- A badge for the back of a child's prosthetic hand, in the colour of the forearm. It carries no load.
- It is glued into a printed seat: a flat-floored, five-pointed pocket with points 14.9 mm and inner corners 6.0 mm from its centre.
- The pocket is about 1.2 mm deep in the middle and runs out to nothing at the points toward the fingers and the little finger, because the hand curves away.
- It may stand up to 2.5 mm above the hand, and must not scratch or catch on a sleeve.
- Worn outdoors, up to 40 °C.
- 40 a year, by a workshop with filament printers.

Colour is the whole job, so the badge is a separate flat print that takes the forearm's PLA and needs no colour change in the middle of the hand. It prints with its glued face on the bed, which makes that face flat.

The outline is the pocket's star drawn to 14.5 mm instead of 14.9 mm. Along the flanks this leaves about 0.13 mm for glue and print error. The five points are rounded to 0.5 mm. That takes off the sharp tips, and it also clears the pocket's corners, which a nozzle cannot print sharp.

At 1.6 mm thick the badge stands about 0.5 mm proud in the middle. Where the pocket runs out it still keeps below the 2.5 mm allowed, and glue fills the small gap under the point toward the little finger.

The whole upper edge has a 0.4 mm chamfer. Left square, it could scratch, and catch on a sleeve: at the points toward the fingers and the little finger it stands about 1.5 mm or more above the hand. The 0.5 mm rounding of the points leaves room for the chamfer.

CAD program (build123d, mm):

```python
"""Star."""

from math import cos, radians, sin
from build123d import *

STAR_TURN = 176
STAR_WAIST = 0.4
BADGE_R, BADGE_T, BADGE_POINT = 14.5, 1.6, 0.5
BADGE_EDGE = 0.4  # chamfer for the sleeve's sake; must stay below the rounding of the points


def polar(radius, angle):
    return Vector(radius * cos(radians(angle)), radius * sin(radians(angle)))


def outline(*corners, mode=Mode.ADD):
    """A polygon by its corners, in the open sketch."""
    corners = [tuple(corner)[:2] for corner in corners]
    area = sum(a[0] * b[1] - a[1] * b[0] for a, b in zip(corners, corners[1:] + corners[:1]))
    Polygon(*(corners if area > 0 else corners[::-1]), align=None, mode=mode)


def star(radius):
    with BuildSketch() as shape:
        outline(*[polar(radius * (STAR_WAIST if k % 2 else 1), STAR_TURN + 36 * k) for k in range(10)])
    return shape.sketch


with BuildPart() as badge:
    extrude(star(BADGE_R), amount=BADGE_T)
    fillet(badge.edges().filter_by(Axis.Z).sort_by_distance((0, 0, 0))[5:], BADGE_POINT)
    chamfer(badge.edges().group_by(Axis.Z)[-1], BADGE_EDGE)

result = badge.part
```
